Two floors in the bottom of a machine cabinet carry its heavy services, one at the front and one at the rear. One design should serve both places; 600 a year.

Each floor bridges two frame sills, whose flat tops are level and begin 458 mm to the left and right of the middle. M5 threads wait in them at ±485 mm, on the floor's centre line. No more than 350 mm of depth is free.

The front floor takes a computer of 9 kg, with M4 screws at x = -230, y = 101 and -141. The rear one takes a 19 kg transformer (x = -400 and -260, y = ±81), two controllers (x = ±100, y = ±81) and a pump on four M4 studs (x = 245 and 415, y = ±61). Nuts underneath cannot be reached once the cabinet stands. The air is dry, and the floor is not seen.

The span decides the shape. A flat sheet of 340 x 4 mm would sag by about 3 mm in the middle under the transformer alone. With both long edges folded up to 25 mm, its section becomes 17 times as stiff and the sag falls to about 0.2 mm. With all its units and its own weight the rear floor sees about 23 MPa. The folds stand up, so the underside stays flat on the sills.

The sheet is 4 mm thick for a second reason: every unit is screwed straight into it, and an M4 thread gets nearly six turns. That does away with nuts.

I use galvanised DX51D, laser cut and bent, with no paint. It is 1,000 mm long, so each end lies about 40 mm on its sill and is held by one M5 screw. Both sets of holes, 14 threads in all, are in every pan. They do not overlap, so either pan fits either place.

The part in CadQuery (millimetres):

```python
"""Floor pan."""

import cadquery as cq

CLEARANCE = {4: 4.5, 5: 5.5}
FLOOR_T, FLOOR_PAN = 4, (1000, 340)
FLANGE = 25
UNITS = {  # size on the floor along x and y
    "Computer": (400, 230), "Transformer": (170, 150), "Vacuum pump": (200, 110), "Dispense controller": (170, 150),
}
UNIT_EAR = 12
UNIT_PLACES = {
    "Computer": [(-230, -20)],
    "Transformer": [(-330, 0)],
    "Vacuum pump": [(330, 0)],
    "Dispense controller": [(-100, 0), (100, 0)],
}


def pair(apart, middle=0):
    return (middle - apart / 2, middle + apart / 2)


def row(pitch, count, middle=0):
    return [middle + pitch * (k - (count - 1) / 2) for k in range(count)]


def unit_screws(name):
    wide, high = UNITS[name]
    counts = {"Transformer": (2, 2), "Vacuum pump": (2, 2)}.get(name, (1, 1))  # screws in the ear toward -y and in that toward +y
    return [(x, y) for y, count in zip(pair(high + UNIT_EAR), counts) for x in row(wide - 30, count)]


def make_floor_pan():
    wide, deep = FLOOR_PAN
    inside = (
        cq.Workplane("XY", origin=(0, 0, FLOOR_T))
        .box(wide, deep - 2 * FLOOR_T, FLANGE - FLOOR_T, centered=(True, True, False))
        .edges("|X and <Z")
        .fillet(FLOOR_T)
    )
    pan = (
        cq.Workplane("XY")
        .box(wide, deep, FLANGE, centered=(True, True, False))
        .edges("|X and <Z")
        .fillet(2 * FLOOR_T)
        .cut(inside)
    )
    tapped = [
        (px + x, py + y)
        for name, places in UNIT_PLACES.items()
        for px, py in places
        for x, y in unit_screws(name)
    ]
    return (
        pan.copyWorkplane(cq.Workplane("XY", origin=(0, 0, FLOOR_T)))
        .pushPoints([(x, 0) for x in pair(970)])
        .hole(CLEARANCE[5])
        .pushPoints(tapped)
        .hole(4)
    )


result = make_floor_pan()
```
